A micro servo needs its output shaft and last wheel, turning ±90 degrees with 0.41 N·m at stall, 10,000 a year; heights are from the servo's underside, in mm. A 10-tooth pinion (module 0.3, 25 degrees, shift +0.3), 6.3 away, drives it between 20.9 and 23.5, and below that the pinion's own wheel, 4.53 in radius, passes between 19.2 and 20.7. It runs in bearings of 6 x 10 x 2.5 from 23.7 and 2.5 x 7 x 2.5 from 12.4, which sees up to 116 N when a hand forces the horn; it leaves the case by a 5.2 hole, takes a 21-tooth horn (4.9 across, M2 screw) up to 30.5, turns a potentiometer by a 2.5 D, 2 across its flat, between 8.6 and 11.1, and holds a 1.2 x 4 stop pin at radius 4, from 19.5 up.

Spline, wheel and spindle must turn as one without slack, so they are one metal injection moulding in 16MnCr5. Both bearing seats are ground in one holding. Only the wheel is case-hardened, and nickel protects the spline outside.

The wheel has 32 teeth and is hollowed from below to a 1.1 mm web. The stop pin's hole would cut into the tooth roots, so a 45 degree sector is left solid there. Within the travel it never reaches the pinion.

The shank is 3.25 mm thick because the passing wheel leaves only 0.15 mm beside it. Just under the output wheel, 116 N x 7.25 mm over a section modulus of 3.37 mm³ gives 250 MPa, within the steel's yield.

The journal is 6.005 mm, so the upper bearing is pressed on. The spindle is 2.495 mm and slides in the lower one, so the gear lifts out. The M2 thread is 4 mm deep.

The part in CadQuery (millimetres):

```python
"""Output gear."""

from math import acos, asin, cos, degrees, hypot, pi, radians, sin, sqrt, tan
import cadquery as cq

EDGE_BREAK = 0.1
LEAD_IN, LEAD_ANGLE = 0.3, 30  # length and flank of the cones that lead one part into another
LEAD_W = LEAD_IN * tan(radians(LEAD_ANGLE))


class Teeth:
    """Involute teeth; the first one points along +x. Addendum and root fillet are in modules."""

    def __init__(self, module, count, shift, pressure_angle, backlash=0, addendum=0.9, root_fillet=0.35):
        self.module = module
        self.count = count
        self.shift = shift
        self.pressure_angle = pressure_angle
        self.backlash = backlash
        self.root_fillet = root_fillet
        self.pitch_r = module * count / 2
        self.base_r = self.pitch_r * cos(radians(pressure_angle))
        self.tip_r = self.pitch_r + module * (addendum + shift)
        self.root_r = self.tip_r - module * (2 * addendum + 0.25)


BACKLASH = 0.02
OUTPUT_WHEEL = Teeth(0.3, 32, -0.3, 25, BACKLASH)
FACE_2 = 0.8
FACE_3 = 1.5
OUTPUT_FACE = 2.6
RING_PRESS = 0.005
RING_FIT = 0.005
SHIM_T = 0.1
FACE_GAP = 0.2
HOOD_Z = 18.1
GEAR_2_Z = HOOD_Z + SHIM_T
GEAR_3_Z = GEAR_2_Z + FACE_2 + FACE_GAP
DECK_Z = GEAR_3_Z + FACE_3
OUTPUT_Z = DECK_Z + FACE_GAP
TRAIN_TOP = OUTPUT_Z + OUTPUT_FACE
WEB_FROM = 2.1
WEB_DRAFT = 0.1
UPPER_BEARING, LOWER_BEARING = (6, 10, 2.5), (2.5, 7, 2.5)
UPPER_BEARING_Z, LOWER_BEARING_Z = TRAIN_TOP + FACE_GAP, 12.4
UPPER_BEARING_TOP, LOWER_BEARING_TOP = UPPER_BEARING_Z + UPPER_BEARING[2], LOWER_BEARING_Z + LOWER_BEARING[2]
JOURNAL_D = UPPER_BEARING[0] + RING_PRESS
SPINDLE_D = LOWER_BEARING[0] - RING_FIT
SPLINE = Teeth(0.21, 21, 0.15, 30, addendum=1, root_fillet=0)  # 21-tooth micro servo spline, 4.9 across
SPLINE_Z, TIP_Z, TIP_CHAMFER = 27, 30.5, 0.35
HORN_SCREW_D, HORN_SCREW_PITCH = 2, 0.4  # M2 horn screw
HORN_TAP_DEPTH, HORN_DRILL_DEPTH = 4, 5
NECK_D, COLLAR_D = 5, 6.7
SHANK_D, SHANK_END_D = 3.25, 3.15  # the shank passes the driving pinion's own wheel, and stands on the lower bearing
SPINDLE_Z, FLAT_TOP, ACROSS_FLAT = 8.6, 11.4, 2  # its D-shaped end turns the potentiometer
OUTPUT_WEB_TO, OUTPUT_WEB_T = 3.6, 1.1
STOP_PIN_D = 1.2
STOP_PIN_R = 4
STOP_SECTOR = 45
STOP_SECTOR_R = 4.95


def polar(r, angle):
    return r * cos(radians(angle)), r * sin(radians(angle))


def half_tooth(teeth, r):
    """Half the angle that a tooth takes up at radius r; inside the base circle the flank is radial."""
    phi, psi = radians(teeth.pressure_angle), acos(min(teeth.base_r / r, 1))
    thickness = teeth.module * (pi / 2 + 2 * teeth.shift * tan(phi)) - teeth.backlash
    return degrees(thickness / (2 * teeth.pitch_r) + tan(phi) - phi - tan(psi) + psi)


def root(teeth):
    """The radius at which the root fillet leaves the flank, and the half angle at which it meets the root circle."""
    r = teeth.root_fillet * teeth.module
    centre = teeth.root_r + r
    if centre < hypot(teeth.base_r, r):
        return sqrt(centre ** 2 - r ** 2), half_tooth(teeth, teeth.base_r) + degrees(asin(r / centre))
    return hypot(teeth.base_r, sqrt(centre ** 2 - teeth.base_r ** 2) - r), half_tooth(teeth, centre) + degrees(r / teeth.base_r)


def flank(teeth, steps=5):
    """Radius and half angle of a tooth, from where its involute begins to its tip."""
    first = max(teeth.base_r, root(teeth)[0])
    return [(r, half_tooth(teeth, r)) for r in (first + (teeth.tip_r - first) * (i / steps) ** 1.5 for i in range(steps + 1))]


def toothed(teeth, z):
    """The outline of a spur gear, at height z."""
    side, step, (fillet_top, foot) = flank(teeth), 360 / teeth.count, root(teeth)
    (first, base), (_, tip) = side[0], side[-1]
    fillet = teeth.root_fillet * teeth.module
    outline = cq.Workplane("XY", origin=(0, 0, z)).moveTo(*polar(teeth.root_r, -foot))
    for at in (k * step for k in range(teeth.count)):
        if fillet:
            outline = outline.radiusArc(polar(fillet_top, at - base), fillet)
        if first > fillet_top:
            outline = outline.lineTo(*polar(first, at - base))
        outline = (
            outline
            .spline([polar(r, at - half) for r, half in side[1:]], includeCurrent=True)
            .threePointArc(polar(teeth.tip_r, at), polar(teeth.tip_r, at + tip))
            .spline([polar(r, at + half) for r, half in side[-2::-1]], includeCurrent=True)
        )
        if first > fillet_top:
            outline = outline.lineTo(*polar(fillet_top, at + base))
        if fillet:
            outline = outline.radiusArc(polar(teeth.root_r, at + foot), fillet)
        outline = outline.threePointArc(polar(teeth.root_r, at + step / 2), polar(teeth.root_r, at + step - foot))
    return outline.close()


def turned(points, angle=360):
    """A profile of (radius, z) points, revolved about the z axis."""
    return cq.Workplane("XZ").polyline(points).close().revolve(angle, (0, 0, 0), (0, 1, 0))


def spline():
    """The splined end of the output, chamfered at its tip."""
    r = SPLINE.tip_r
    chamfer = turned([(r - TIP_CHAMFER, TIP_Z), (r + 1, TIP_Z - TIP_CHAMFER - 1), (r + 1, TIP_Z)])
    return toothed(SPLINE, SPLINE_Z).extrude(TIP_Z - SPLINE_Z).cut(chamfer)


def output_wheel():
    """The last wheel, hollowed from below to a web; it is solid round the stop pin, where its teeth never mesh."""
    web_z = TRAIN_TOP - OUTPUT_WEB_T
    hollow = turned([(SHANK_D / 2, OUTPUT_Z), (OUTPUT_WEB_TO, OUTPUT_Z), (OUTPUT_WEB_TO - WEB_DRAFT, web_z), (WEB_FROM, web_z)])
    sector = turned(
        [(0, OUTPUT_Z), (STOP_SECTOR_R, OUTPUT_Z), (STOP_SECTOR_R, TRAIN_TOP), (0, TRAIN_TOP)], STOP_SECTOR
    ).rotate((0, 0, 0), (0, 0, 1), -STOP_SECTOR / 2)
    return toothed(OUTPUT_WHEEL, OUTPUT_Z).extrude(OUTPUT_FACE).cut(hollow).union(sector)


def output_shaft():
    """From below: spindle with its flat, shank, collar, journal and neck."""
    shaft = turned([
        (0, SPINDLE_Z), (SPINDLE_D / 2 - LEAD_W, SPINDLE_Z), (SPINDLE_D / 2, SPINDLE_Z + LEAD_IN),
        (SPINDLE_D / 2, LOWER_BEARING_TOP), (SHANK_END_D / 2, LOWER_BEARING_TOP), (SHANK_D / 2, OUTPUT_Z), (SHANK_D / 2, TRAIN_TOP),
        (COLLAR_D / 2, TRAIN_TOP), (COLLAR_D / 2, UPPER_BEARING_Z), (JOURNAL_D / 2, UPPER_BEARING_Z),
        (JOURNAL_D / 2, UPPER_BEARING_TOP - LEAD_IN), (JOURNAL_D / 2 - LEAD_W, UPPER_BEARING_TOP),
        (NECK_D / 2, UPPER_BEARING_TOP), (NECK_D / 2, SPLINE_Z), (0, SPLINE_Z),
    ])
    flat = ACROSS_FLAT - SPINDLE_D / 2
    beside_flat = (
        cq.Workplane("XZ")
        .polyline([(flat - LEAD_W, SPINDLE_Z), (SHANK_D, SPINDLE_Z), (SHANK_D, FLAT_TOP), (flat, FLAT_TOP), (flat, SPINDLE_Z + LEAD_IN)])
        .close()
        .extrude(SHANK_D, both=True)
    )
    return shaft.cut(beside_flat)


# Shaft, wheel and the hole for the stop pin
gear = (
    spline()
    .union(output_shaft())
    .union(output_wheel())
    .faces(">Z").workplane(origin=(STOP_PIN_R, 0, TIP_Z))
    .hole(STOP_PIN_D)
)

# Thread for the horn screw
gear = (
    gear
    .faces(">Z").workplane(origin=(0, 0, TIP_Z))
    .cskHole(HORN_SCREW_D, HORN_SCREW_D + 2 * EDGE_BREAK, 90, HORN_TAP_DEPTH)
    .faces(">Z").workplane(origin=(0, 0, TIP_Z))
    .hole(HORN_SCREW_D - HORN_SCREW_PITCH, HORN_DRILL_DEPTH)
)

result = gear
```
